An open steel bracket sticks out from a machine's foot and holds the fixed end of a cable chain. Its two upright side plates are 8 thick and 145 high, with outer faces 176 apart, and the foot behind is 180 wide. The part needed joins their free ends. A sloping floor between the sides also meets it. The chain weighs 8 kg and tugs sideways as the machine reverses, with perhaps 200 N. People walk past this end. Sixty are needed a year.

The sloping floor already ties the two sides along their length, so the chain's tug hardly sways them: even one plain side alone, 359 long and with the 200 N acting 123 from the foot, would give only 0.4 mm at its tip. The end is there for the people who pass: it covers the raw ends of both sides and of the floor. Welded on, it also makes a closed frame of them and gives the sloping floor a third edge to be welded to.

I cut it by laser from 8 mm S235, the same thickness as the sides. It is 180 wide: that matches the foot and leaves a 2 mm step outside each side plate. The step is too narrow for the weld, as a fillet on 8 mm plate wants a 3 mm throat, and so a leg of just over 4 mm. The fillets run down the inner corners instead, as far as the floor. The height is the sides' 145, so the top runs level.

All four corners have a 4 mm radius, because this is the end that people brush against. That rounds only the outline: the long edges come sharp off the laser and could cut someone, so they are broken by 1 mm all round both faces, before the plate is welded on.

CAD program (build123d, mm):

```python
"""Chain bracket end."""

import math
from build123d import *

X, Y, Z = Vector(1, 0, 0), Vector(0, 1, 0), Vector(0, 0, 1)


def about(middle, width):
    """Both ends of a width, or a pair of holes."""
    return (middle - width / 2, middle + width / 2)


CROSS_W = 180
BRACKET_H = 145
BRACKET_T = 8
BRACKET_CHAMFER = 1  # breaks the laser's sharp edges, before welding


def corners(points, closed):
    """Lines and arcs through points (u, v), or (u, v, radius) at a rounded corner."""
    spots, stops, edges = [Vector(*p[:2]) for p in points], [], []
    for k, (point, spot) in enumerate(zip(points, spots)):
        if len(point) == 2:
            stops.append((spot,))
            continue
        back, ahead = (spots[k - 1] - spot).normalized(), (spots[(k + 1) % len(spots)] - spot).normalized()
        half = math.acos(back.dot(ahead)) / 2
        leg = point[2] / math.tan(half)
        stops.append((spot + back * leg, spot + (back + ahead).normalized() * point[2] * (1 / math.sin(half) - 1), spot + ahead * leg))
    for k, stop in enumerate(stops):
        if len(stop) == 3:
            edges.append(Edge.make_three_point_arc(*stop))
        following = stops[(k + 1) % len(stops)][0]
        if (closed or k + 1 < len(stops)) and (following - stop[-1]).length > 1e-6:
            edges.append(Edge.make_line(stop[-1], following))
    return Wire(edges)


def outline(*points):
    with BuildSketch(mode=Mode.PRIVATE) as sketch:
        add(Face(corners(points, True)))
    return sketch.sketch


def oblong(u, v, radius=0):
    return outline(*[(a, b, radius) if radius else (a, b) for a, b in ((u[0], v[0]), (u[1], v[0]), (u[1], v[1]), (u[0], v[1]))])


def prism(sketch, axis, span, mode=Mode.ADD):
    """Extrudes a sketch along x (drawn in y, z), y (drawn in x, z) or z (drawn in x, y)."""
    plane, way = {"x": (Plane.YZ, X), "y": (Plane.XZ, Y), "z": (Plane.XY, Z)}[axis]
    extrude(sketch.moved(Pos(way * min(span)) * plane.location), max(span) - min(span), dir=way, mode=mode)


with BuildPart() as piece:
    prism(oblong(about(0, CROSS_W), (0, BRACKET_H), 4), "y", (-BRACKET_T, 0))
    for face in (0, -1):  # inner and outer
        chamfer(piece.faces().sort_by(Axis.Y)[face].edges(), BRACKET_CHAMFER)

result = piece.part
```
